The last gear in a valve actuator turns the output shaft. Heights are in mm from the top of the gearbox's floor plate, along the output axis.

- Driving pinion: 12 teeth, module 1.5, 20°, shifted +0.4; 58.5 from the axis at 195° (front 0°), heights 0.1 to 10. Reduction 5.5:1.
- Travel: from shut, 92.5° anticlockwise and 2.5° back. Stall torque: 67 Nm.
- Bearings: two 30 mm plain polymer bushes, -3 to 1 and 9.8 to 16.8, with 37 mm flanges facing each other.
- Seal: 29 x 1.5 O-ring in a 32 bore, 16.8 to 19.
- Shaft: 16 mm square, right through, corners at 0° and 90°. A stop arm rests on this part at 20.5; a coupling ends at -3.8.
- Another wheel passes above the teeth at height 10.
- Room: 32 in front of the axis, 54 to each side.
- Greased, -30 to 50 °C; 10,000 a year.

A 5.5:1 ratio on a 12-tooth pinion means 66 teeth, with a tip radius of 50.4 mm. That does not fit the 32 mm in front, and the travel is only 95°, so I keep 20 teeth, which cover 109°. They are shifted by -0.4 to suit the pinion.

At 67 Nm the teeth carry 67 / 0.0495 = 1.35 kN over 8.4 mm of width. Sintered steel, hardened, should take this, though it needs an endurance test, and it lets the teeth, hub and square hole be pressed together. The journals are then ground.

The hub is 29.82 mm across, 0.18 mm under the bushes, which shrink in the cold. Its 16.15 mm square leaves just over 3 mm of wall at the corners. The toothed plate lies between the bush flanges with 0.4 mm of end play and stays below the next wheel. At the top the hub narrows to 29.5 mm for the O-ring, with a taper to lead it on.

The model, in CadQuery:

```python
"""Output sector."""

from math import acos, cos, degrees, hypot, pi, radians, sin, sqrt, tan
import cadquery as cq


def polar(r, angle):
    return r * cos(radians(angle)), r * sin(radians(angle))


BOX_Z = 29
PLATE_T = 2.5
FLOOR_Z = BOX_Z + PLATE_T
SQUARE = 16
SQUARE_PLAY = 0.15
JOURNAL_D = 30
JOURNAL_PLAY = 0.18
BEARING_FLANGE = 37
HUB_Z = (28, 52)
HUB_SEAL_D = 29.5
HUB_SEAL_Z = (48.3, 50.5)
HUB_END = [((JOURNAL_D - JOURNAL_PLAY) / 2, HUB_SEAL_Z[0] - 1), (HUB_SEAL_D / 2, HUB_SEAL_Z[0]), (HUB_SEAL_D / 2, HUB_Z[1] - 1), (HUB_SEAL_D / 2 - 0.15, HUB_Z[1])]
SHIFT = 0.4
STAGES = [(1.5, 66, 0.1), (1, 60, 0.12), (0.7, 68, 0.15), (0.6, 66, 0.18), (0.6, 54, 0.2), (0.5, 56, 0.2)]
BEARINGS = [195, 200, 118, 67, 10, -50]  # the way from each wheel to its pinion
WHEEL_Z = [(32.6, 41), (41.5, 46.5), (32.5, 38.5), (48, 51.5), (44, 46.5), (49, 51.5)]
SECTOR_TEETH = range(-18, 2)


def teeth(workplane, stage, which):
    """Involute teeth at 20 degrees with round roots; a gap of the wheel faces the pinion. which: the teeth of a sector."""
    m, z, thin = STAGES[stage]
    shift, phase = -SHIFT, 180 / z
    angle = radians(20)
    base, tip, root = m * z / 2 * cos(angle), m * (z / 2 + 1 + shift), m * (z / 2 - 1.25 + shift)
    low = max(base, root + m / 4)
    middle = 0.6 * low + 0.4 * tip

    def at(k, side, r):
        roll = acos(min(base / r, 1))
        half = (pi / 2 + 2 * shift * tan(angle) - thin) / z + tan(angle) - angle - tan(roll) + roll
        return polar(r, BEARINGS[stage] + phase + 360 * k / z + side * degrees(half))

    outline = workplane.moveTo(0, 0).lineTo(*at(which[0], -1, low))
    for k in which:
        outline = (
            outline.threePointArc(at(k, -1, middle), at(k, -1, tip))
            .lineTo(*at(k, 1, tip))
            .threePointArc(at(k, 1, middle), at(k, 1, low))
            .threePointArc(at(k + 0.5, 0, root), at(k + 1, -1, low))
        )
    return outline.close()


low, high = (z - FLOOR_Z for z in WHEEL_Z[0])
plate = cq.Workplane("XY", origin=(0, 0, low))
sector = (
    teeth(plate, 0, SECTOR_TEETH)
    .extrude(high - low)
    .union(plate.circle(BEARING_FLANGE / 2 + 0.5).extrude(high - low))
)
sector = (
    sector.edges("|Z")
    .filter(lambda e: hypot(e.Center().x, e.Center().y) < BEARING_FLANGE and abs(e.Center().y) > 0.01)
    .fillet(5)
)

hub_profile = [(0, HUB_Z[0]), ((JOURNAL_D - JOURNAL_PLAY) / 2, HUB_Z[0]), *HUB_END, (0, HUB_Z[1])]
hub = (
    cq.Workplane("XZ")
    .polyline([(r, z - FLOOR_Z) for r, z in hub_profile])
    .close()
    .revolve(360, (0, 0), (0, 1))
)

square_hole = cq.Workplane("XY").polygon(4, (SQUARE + SQUARE_PLAY) * sqrt(2)).extrude(100, both=True)

result = sector.union(hub).cut(square_hole)
```
